At the end of a robot arm this part joins the last joint to the tool; 200 a year. Datum is the tool face, to ISO 9409-1-50-4-M6: 31.5 mm pilot, four M6 on a 50 mm circle and a 6 mm dowel hole. Behind it, the joint's output flange is 77.85 mm across and rests 53 mm back. It has a 4 mm dowel on a 66 mm circle and eight radial M4 threads 58 mm back. The joint's 90 mm barrel begins at 66 mm. A 30 x 52 mm circuit board with its plugs must fit inside. A camera sits against the side, with M4 screws 15 and 34 mm back and a 4 x 7 mm plug that enters between them. The tool holds 14 kg, 262 mm in front of the face.

The load bends the tool face with 14 x 9.81 x 0.262 = 36 N m. Shared by screws 35 mm apart, that is about 510 N each, so a 12 mm floor with M6 threads through it is ample.

The rest is a cup, turned from 6061 from both ends, 90 mm across like the joint and 65 mm long. It ends 1 mm short of the joint's barrel. A 78 mm socket takes the joint's flange, and its 6 mm rim holds the countersunk radial screws. The socket is 0.15 mm wider than the flange, so it is these eight screws that centre the housing. The dowel gets a radial slot, so that it sets only the angle.

Between socket and floor a 58 mm room holds the board on two M3 standoffs. The 16 mm wall there gives the camera's screws 12 mm of thread. A 9 mm hole between them lets the camera's plug in. A shallow flat is milled opposite the camera.

The part in build123d (millimetres):

```python
"""Tool housing."""

from types import SimpleNamespace
from build123d import *

HALF_L = 570
BOARD_T = 1.6
WRIST_LEN = 106
FLANGE_LEN = 113
WRIST_BRANCH = 58
JOINT_GAP = 1
WAVE_H = 1.4
TUBE_BEARING_W = 4
RING_H = 3.5
RING_WEB = 2
LOCK_RING_H = 2.5
BRIDGE_GAP = 1.5
SLIM_PLUG = (4, 7)
TOOL_PCD, TOOL_PILOT, TOOL_DOWEL = 50, 31.5, 6.01  # ISO 9409-1-50-4-M6
SLOT_PLAY, SLOT_SPARE = 0.04, 1  # across and along the radial slot that takes a dowel's free end
TOOL_ROOM, TOOL_FLOOR, CAMERA_LEAD_Z, CAMERA_LEAD_D = 58, 12, -25, 9
TOOL_FLAT, TOOL_FLAT_L = 41.5, 52  # opposite the camera
FORK_END = 12


def joint_size(**given):
    """The sizes of one joint along its axis: z = 0 is the reducer's seat, +z its output side. Inside sizes."""
    j = SimpleNamespace(**given)
    j.lip = j.out_z - 2
    j.mouth = j.lip + JOINT_GAP
    j.rotor_z = -j.input_z - 1
    j.stack_z = j.rotor_z - 2
    j.web_z = j.stack_z - j.stack - j.coil - 2.5
    j.brake_z = j.web_z - j.bearing[2] - 1
    j.board_z = j.brake_z - j.post
    j.end = j.cap - j.back
    j.room = j.d / 2 - j.wall
    j.cap_seat = j.room + 1.5
    j.tail = j.bearing[0]
    j.race_z = j.brake_z + WAVE_H
    j.bridge_z = j.board_z - BOARD_T - BRIDGE_GAP - TUBE_BEARING_W
    j.ring_seat = j.bridge_z - 0.5
    j.ring_z = j.ring_seat - RING_H
    j.tube_end = j.ring_seat - RING_WEB - LOCK_RING_H
    j.loop = j.board / 2 + 2.5  # where the motor's and the brake's leads pass the drive's rim
    j.ring = j.tube_bearing + 7
    j.floor = j.out_z + j.hub[0]
    return j


SMALL = joint_size(d=90, flange=84, flange_t=7, pcd=74, screw=(3, 16), body=64, depth=28.5, out_z=20, out_d=54, out_pcd=40,
                   out_screw=(3, 10), input_z=35.5, input_d=32, input_pcd=25.5, input_screw=(3, 25), hollow=(19, 24), sleeve=68,
                   stator=(60, 43), rotor_bore=33, stack=12, coil=4, post=15, back=98, socket=78, hub=(11, 5, 52), radial=(8, 4, 12),
                   dowel=(4, 10), dowel_pcd=(46, 66), bearing=(17, 26, 5), bore=13, flats=15.5, tube=12, tube_bearing=18, brake=(47, 11, 39, 16),
                   post_circle=54, board=66, wall=4.5, cap=10, round=6, supply_plug=(5, 7), lead=1.6, lead_circle=51, lead_hole=9, motor_plug=SLIM_PLUG)
CLEAR = {3: 3.4, 4: 4.5, 5: 5.5, 6: 6.6, 8: 9, 10: 11}
UP, DOWN = (Align.CENTER, Align.CENTER, Align.MIN), (Align.CENTER, Align.CENTER, Align.MAX)
HERE = Location()


def frame(origin, z, x):
    return Location(Plane(origin, x_dir=x, z_dir=z))


def right(y, z, x=HALF_L):
    return frame((x, y, z), (1, 0, 0), (0, 1, 0))


def under(x, y, z):
    return frame((x, y, z), (0, 0, -1), (1, 0, 0))


def within(places, inner):
    return [p * q for p in places for q in inner]


def circle(d, n, z, start=0, down=False):
    return [Rot(0, 0, start + 360 * k / n) * (under if down else Pos)(d / 2, 0, z) for k in range(n)]


def radial(j, flush=False):
    """The countersunk screws that hold a link on a joint's output flange. A link's neck is flush with the barrel, or 1 mm in."""
    n, r = j.radial[0], j.d / 2 - (not flush) - 0.4
    return [Rot(0, 0, 360 * (k + 0.5) / n) * right(0, j.out_z + (j.hub[0] + 1) / 2, r) for k in range(n)]


def link_dowel(j):
    """It clocks a link on its flange, and bears the peak torque by itself at under 170 MPa; the radial screws take up its play."""
    return Rot(0, 0, 360 / j.radial[0]) * Pos(j.dowel_pcd[1] / 2, 0, j.floor)


WRIST_SEAT = WRIST_LEN - WRIST_BRANCH - SMALL.mouth  # from a wrist link's branch to its reducer's seat
TOOL_Z = FLANGE_LEN - WRIST_SEAT
TOOL_SCREWS, TOOL_PIN = circle(TOOL_PCD, 4, FORK_END, 45), Pos(TOOL_PCD / 2, 0, 0)
CAMERA_SCREWS = [right(0, z, SMALL.d / 2 + 12) for z in (-34, -15)]
TOOL_POSTS = [under(0, y, -TOOL_FLOOR) for y in (-21.5, 21.5)]


def outline(points, plane=Plane.XY):
    """A closed outline; a point's third number rounds its corner, or chamfers it if negative."""
    with BuildSketch(plane) as sketch:
        turn = sum(a[0] * b[1] - a[1] * b[0] for a, b in zip(points, points[1:] + points[:1]))
        Polygon(*[p[:2] for p in points[::1 if turn > 0 else -1]], align=None)
        for p in points:
            if len(p) > 2 and p[2]:
                corner = sketch.vertices().sort_by_distance((p[0], p[1], 0))[0]
                fillet(corner, p[2]) if p[2] > 0 else chamfer(corner, -p[2])
    return sketch.sketch


def block(x0, x1, y0, y1, z0, z1, mode=Mode.ADD):
    with Locations(((x0 + x1) / 2, (y0 + y1) / 2, (z0 + z1) / 2)):
        Box(abs(x1 - x0), abs(y1 - y0), abs(z1 - z0), mode=mode)


def disc(d, z0, z1, mode=Mode.ADD, at=(HERE,)):
    with Locations(*[p * Pos(0, 0, min(z0, z1)) for p in at]):
        Cylinder(d / 2, abs(z1 - z0), align=UP, mode=mode)


def holes(places, d, depth, start=0):
    disc(d, -start, -depth, Mode.SUBTRACT, places)


def countersunk(places, m, depth):
    """Holes for ISO 10642 screws."""
    holes(places, CLEAR[m], depth)
    with Locations(*within(places, [Pos(0, 0, 1)])):
        Cone(m / 2, 1.12 * m + 1, 0.62 * m + 1, align=DOWN, mode=Mode.SUBTRACT)


def pad(places, w, h, r, z0, z1, mode=Mode.ADD):
    """Rectangles with round corners, from z0 to z1 at each place."""
    for p in places:
        with BuildSketch(Plane(p * Pos(0, 0, z0))) as shape:
            if 2 * r == w == h:
                Circle(r)
            elif 2 * r >= min(w, h):
                SlotOverall(max(w, h), min(w, h), rotation=0 if w > h else 90)
            else:
                RectangleRounded(w, h, r)
        extrude(shape.sketch, z1 - z0, mode=mode)


def dowel_slot(place, d, z0, z1):
    """It lies along the place's x, so that it takes up any error in the dowel's distance from the joint's axis."""
    pad([place], d + SLOT_SPARE, d + SLOT_PLAY, (d + SLOT_PLAY) / 2, z0, z1, Mode.SUBTRACT)


def spun(points, mode=Mode.ADD):
    """A turned shape from its half section (radius, z)."""
    revolve(outline(points, Plane.XZ), Axis.Z, mode=mode)


def link_dowel_slot(j, at):
    dowel_slot(at * link_dowel(j), j.dowel[0], 0, j.dowel[1] / 2 + 1)


j, joint, room = SMALL, Pos(0, 0, -TOOL_Z), TOOL_ROOM / 2
mouth, seat = j.mouth - TOOL_Z, j.floor - TOOL_Z
with BuildPart() as cup:
    spun([(j.socket / 2, mouth, -0.5), (j.d / 2, mouth, -0.5), (j.d / 2, 0, -1), (TOOL_PILOT / 2, 0, -0.5), (TOOL_PILOT / 2, -TOOL_FLOOR),
          (room, -TOOL_FLOOR), (room, seat), (j.socket / 2, seat)])
    block(-j.d, -TOOL_FLAT, -j.d, j.d, -TOOL_FLAT_L, 0, Mode.SUBTRACT)
    holes(TOOL_SCREWS, 6, FORK_END + TOOL_FLOOR)
    holes([TOOL_PIN], TOOL_DOWEL, 9)
    holes(TOOL_POSTS, 3, 8.5)
    link_dowel_slot(j, joint)
    countersunk(within([joint], radial(j, True)), j.radial[1], 7)
    holes(CAMERA_SCREWS, 4, 24)
    holes([right(0, CAMERA_LEAD_Z, j.d / 2)], CAMERA_LEAD_D, j.d / 2 - room + 1)  # the camera's plug passes here

result = cup.part
```
